Inside a pool cleaner's flooded steering turret, this deck covers open-topped water channels and carries two gear trains. From the turret's axis and the channels' top edge (z = 0), 3 mm gear pins stand at radius/angle/underside of gear 48/64°/5.5, 47/95.2°/5.5, 47/110.2°/5.2, 47/129.8°/8.3, 47/154.4°/11.4, 44/232°/2, 44/263.7°/2.1 and 44/289.9°/5.2, with up to 30 N sideways; 4 mm stems of two water wheels, which use 98 ml/s together, pass at 47/174° and 47/315°, and 3.5 mm clamping screws at 61/15°, 61/92°, 61.6/205° and 61.6/276.8°. Water needs a 35 mm central outlet, a side inlet (x 24 to 35.5, y ±9), a 5 mm port at 55/352°, and two 10.5 mm ports 11.3 mm from the 232° pin, at 26.4° and 206.4°. The gear on that pin is a valve plate, which turns on the deck and opens these two in turn. A collar bored 39.4 mm turns round the outlet from z = 3.1 to 9.1, and soft rings bored 138.6 mm surround the deck up to z = 13.5. A lid lies on the deck's rim at z = 18; its screw bosses stand on the plate, and it holds the tops of the last five pins. The channel part has 3.15 mm holes for locating pegs at 60/45° and 60/238°. Under x/y 13/42.5 and -13/-42.5 lie the snap tabs of the turret's twist lock, with their tops at z = -8.5; the deck must stop them after 1.7 mm of lift.

One moulding sets all eight gear centres, so the meshes between them depend little on assembly. ASA is stiff enough for pins loaded by 30 N and stands pool water.

The plate is 2 mm thick. Bosses of 6.6 mm lift the higher gears to their levels. The pin holes are 2.94 mm, a light press that keeps the pins upright. Three of them run deeper than the plate, so bosses under it close them and no channel water leaks past.

Round the outlet stands a tube with a 2 mm wall, 8.7 mm high. It leaves 0.2 mm to the collar all round, over 5 mm of length. At the 1.8 kPa behind the steering wheel's jet of 1.9 m/s, about 20 ml/s still bypass the wheels through this gap. That is a fifth of the 98 ml/s that they use, and the side inlet has to bring it as well.

The rim is 139 mm across and 18 mm high, so the soft rings stretch on by 0.4 mm. Two 3 mm pegs under the plate locate it on the channels while the screws go in.

The model, in build123d:

```python
"""Gear deck. Heights count from the cleaner's own origin: the channels' top edge, z = 0 in the brief, is DECK_Z = 189 here."""

import functools
import math
from build123d import *

THIN = 2.0
DRAFT = 0.7
PIN_DRAFT = 0.6
SCREW_HOLE = 3.9
BORE = 35
SIDE_INLET = [(24, -9, 2), (35.5, -9, 2), (35.5, 9, 2), (24, 9, 2)]  # side stream to the steering
RING_SEAT_D = 139
TURRET_Z = 178.5
DECK_Z = 189
LID_TOP = 209
TAB_LIFT = 1.7
TURRET_SCREWS = [(61, 15), (61, 92), (61.6, 205), (61.6, 276.8)]  # radius and angle
DECK_PEGS, PEG_D = [(60, 45), (60, 238)], 3
MODULE = 0.8
RING_MODULE = 1.0
SHIFT = 0.3
PINION, MEDIUM, LARGE, IDLER, OUTPUT, VALVE, DRIVE, RING = 10, 30, 40, 20, 44, 50, 12, 108  # teeth
LEVEL, GEAR_FACE, GEAR_PIN, STUB_PIN, SHORT_PIN, LONG_PIN = 3.1, 2.6, 3, 10, 22, 24
OUTPUT_ANGLE, TRAIN_R, STACK_R, VALVE_AT = 64, 47, 44, (44, 232)
SEAT_DEPTH = 5  # of pins and stems in the lid
COLLAR_LEDGE = 1.4
STEM_D = 4
PORT_R = 11.3
STEER_PORT = 10.5
TIMER_PORT_D = 5


def polar(radius, angle, centre=(0, 0)):
    return (centre[0] + radius * math.cos(math.radians(angle)), centre[1] + radius * math.sin(math.radians(angle)))


def heading(a, b):
    return math.degrees(math.atan2(b[1] - a[1], b[0] - a[0]))


def rect(x0, y0, x1, y1, radius=0):
    return [(x0, y0, radius), (x1, y0, radius), (x1, y1, radius), (x0, y1, radius)]


def outline(corners, inset=0.0):
    """A sketch through corners (x, y, radius), drawn in by inset."""
    points = [Vector(c[0], c[1]) for c in corners]
    hand = math.copysign(1, sum(a.cross(b).Z for a, b in zip(points, points[1:] + points[:1])))
    turns = []
    for k, corner in enumerate(corners):
        come, go = (points[k] - points[k - 1]).normalized(), (points[(k + 1) % len(points)] - points[k]).normalized()
        turn = math.atan2(come.cross(go).Z, come.dot(go))
        tip = points[k] + Vector(0, 0, hand).cross(come + go) * (inset / (1 + come.dot(go)))
        radius = max(corner[2] - inset * hand * math.copysign(1, turn), 0.2) if corner[2:] and corner[2] else 0
        leg = radius * math.tan(abs(turn) / 2)
        turns.append((tip - come * leg, tip + (go - come).normalized() * (radius / math.cos(turn / 2) - radius), tip + go * leg) if radius else (tip,))
    edges = []
    for k, turn in enumerate(turns):
        edges += [Edge.make_three_point_arc(*turn)] if len(turn) == 3 else []
        edges.append(Edge.make_line(turn[-1], turns[(k + 1) % len(turns)][0]))
    return Face(Wire(edges))


def slope(height, draft=DRAFT):
    return abs(height) * math.tan(math.radians(draft))


def block(corners, z0, z1, inset=0.0, draft=DRAFT, edge=0, plane=Plane.XY):
    """An outline raised from z0 to z1, narrowing by its draft; edge rounds the far end."""
    solid = Solid.make_loft([(Pos(0, 0, z) * outline(corners, inset + slope(z - z0, draft))).outer_wire() for z in (z0, z1)], ruled=True)
    if edge:
        solid = solid.fillet(edge, solid.faces().sort_by(Axis.Z)[-1 if z1 > z0 else 0].edges())
    return plane.location * solid


def post(at, d, z0, z1, draft=DRAFT, edge=0, plane=Plane.XY):
    """A round boss or core pin, d across at z0, narrowing toward z1."""
    seat = Plane((at[0], at[1], z0), x_dir=(1, 0, 0), z_dir=(0, 0, z1 - z0))
    height = abs(z1 - z0)
    solid = Solid.make_cone(d / 2, d / 2 - slope(height, draft), height, seat) if draft else Solid.make_cylinder(d / 2, height, seat)
    if edge:
        solid = solid.fillet(edge, solid.faces().sort_by(Axis.Z)[-1 if z1 > z0 else 0].edges())
    return plane.location * solid


def turned(corners, start=0, arc=360):
    """A section of (radius, z, corner radius) revolved about z."""
    return Solid.revolve(Rot(0, 0, start) * Plane.XZ.location * outline(corners), arc, Axis.Z)


def cut(*tools):
    """Takes the tools out of the part that is being built."""
    add(list(tools), mode=Mode.SUBTRACT)


def next_on(radius, last, distance):
    """The next gear's centre, anticlockwise round the outlet."""
    before = math.hypot(*last)
    return polar(radius, heading((0, 0), last) + math.degrees(math.acos((radius ** 2 + before ** 2 - distance ** 2) / (2 * radius * before))))


def centres(*teeth):
    return MODULE * sum(teeth) / 2


OUTPUT_AT = polar(RING_MODULE * (RING - DRIVE) / 2, OUTPUT_ANGLE)
IDLER_AT = next_on(TRAIN_R, OUTPUT_AT, centres(OUTPUT, IDLER))
THIRD_AT = next_on(TRAIN_R, IDLER_AT, centres(IDLER, PINION) + MODULE * SHIFT)
LARGE_AT = next_on(TRAIN_R, THIRD_AT, centres(MEDIUM, PINION))
MEDIUM_AT = next_on(TRAIN_R, LARGE_AT, centres(LARGE, PINION))
STEER_WHEEL_AT = next_on(TRAIN_R, MEDIUM_AT, centres(MEDIUM, PINION))
VALVE_PIN = polar(*VALVE_AT)
LOW_STACK_AT = next_on(STACK_R, VALVE_PIN, centres(VALVE, PINION))
HIGH_STACK_AT = next_on(STACK_R, LOW_STACK_AT, centres(LARGE, PINION))
TIMER_WHEEL_AT = next_on(TRAIN_R, HIGH_STACK_AT, centres(LARGE, PINION))
JET_ANGLE = heading(VALVE_PIN, STEER_WHEEL_AT)
STEER_PORTS = [polar(PORT_R, JET_ANGLE + way, VALVE_PIN) for way in (90, -90)]
TIMER_PORT = polar(55, 352)
TURRET_SCREW_SPOTS, PEG_SPOTS = ([polar(*spot) for spot in spots] for spots in (TURRET_SCREWS, DECK_PEGS))
FLOOR_Z, DECK_TOP, LID_Z = TURRET_Z + THIN, DECK_Z + THIN, LID_TOP - THIN
LEVELS = [DECK_TOP + 0.1 + k * LEVEL for k in range(4)]  # undersides of the stepped gears
STEP = LEVEL + 0.3  # length of their pinions
IDLER_Z = LEVELS[0] + STEP
SKIRT_END = 199.5
TUBE_TOP = SKIRT_END - COLLAR_LEDGE - 0.4
SHORT_PINS, LONG_PINS, PIN_TOP = [OUTPUT_AT, LARGE_AT, MEDIUM_AT, HIGH_STACK_AT], [VALVE_PIN, LOW_STACK_AT], LID_Z + SEAT_DEPTH - 0.2
STUB_PINS = [(at, z + GEAR_FACE + 0.1 - STUB_PIN) for at, z in ((IDLER_AT, IDLER_Z), (THIRD_AT, LEVELS[1] + STEP))]  # each ends under the next wheel


@functools.cache
def make_gear_deck():
    """The lid's screws clamp it onto the walls of the waterways. It covers them, carries the gear pins, and has the ports."""
    r = RING_SEAT_D / 2
    with BuildPart() as deck:
        add(turned([(BORE / 2, DECK_Z), (r, DECK_Z), (r - 0.2, LID_Z), (r - 2, LID_Z), (r - 2.2, DECK_TOP, 0.8), (BORE / 2 + 2.1, DECK_TOP), (BORE / 2 + 2, TUBE_TOP), (BORE / 2 + 0.12, TUBE_TOP)]))
        seats = [(OUTPUT_AT, IDLER_Z), (IDLER_AT, IDLER_Z), (THIRD_AT, LEVELS[1]), (LARGE_AT, LEVELS[2]), (MEDIUM_AT, LEVELS[3]), (HIGH_STACK_AT, LEVELS[1])]
        add([post(at, 6.6, DECK_TOP, z - 0.1) for at, z in seats] + [post(at, 6.6, DECK_Z, DECK_Z - 2.7, draft=0) for at in LONG_PINS + [IDLER_AT]])
        pins = [(at, PIN_TOP - SHORT_PIN) for at in SHORT_PINS] + [(at, PIN_TOP - LONG_PIN) for at in LONG_PINS] + STUB_PINS
        cut(*(post(at, GEAR_PIN - 0.06, z, LID_Z, draft=0) for at, z in pins))
        add([post(at, PEG_D, DECK_Z, DECK_Z - 3, PIN_DRAFT, edge=0.8) for at in PEG_SPOTS])
        holes = [(at, STEER_PORT) for at in STEER_PORTS] + [(TIMER_PORT, TIMER_PORT_D)] + [(at, STEM_D + 0.5) for at in (STEER_WHEEL_AT, TIMER_WHEEL_AT)] + [(at, SCREW_HOLE) for at in TURRET_SCREW_SPOTS]
        cut(*(post(at, d, DECK_Z - 1, DECK_TOP + 1, draft=0) for at, d in holes), block(SIDE_INLET, DECK_Z - 1, DECK_TOP + 1, draft=0))
        cut(Pos(*VALVE_PIN) * turned(rect(2.4, DECK_TOP - 0.6, 4.6, DECK_TOP + 1)))  # room for the stub that the moulding gate leaves under the valve plate
        add([post((13 * way, 42.5 * way), 4, DECK_Z, FLOOR_Z + TAB_LIFT) for way in (1, -1)])  # stop the lock's tabs
    return deck.part


result = make_gear_deck()
```
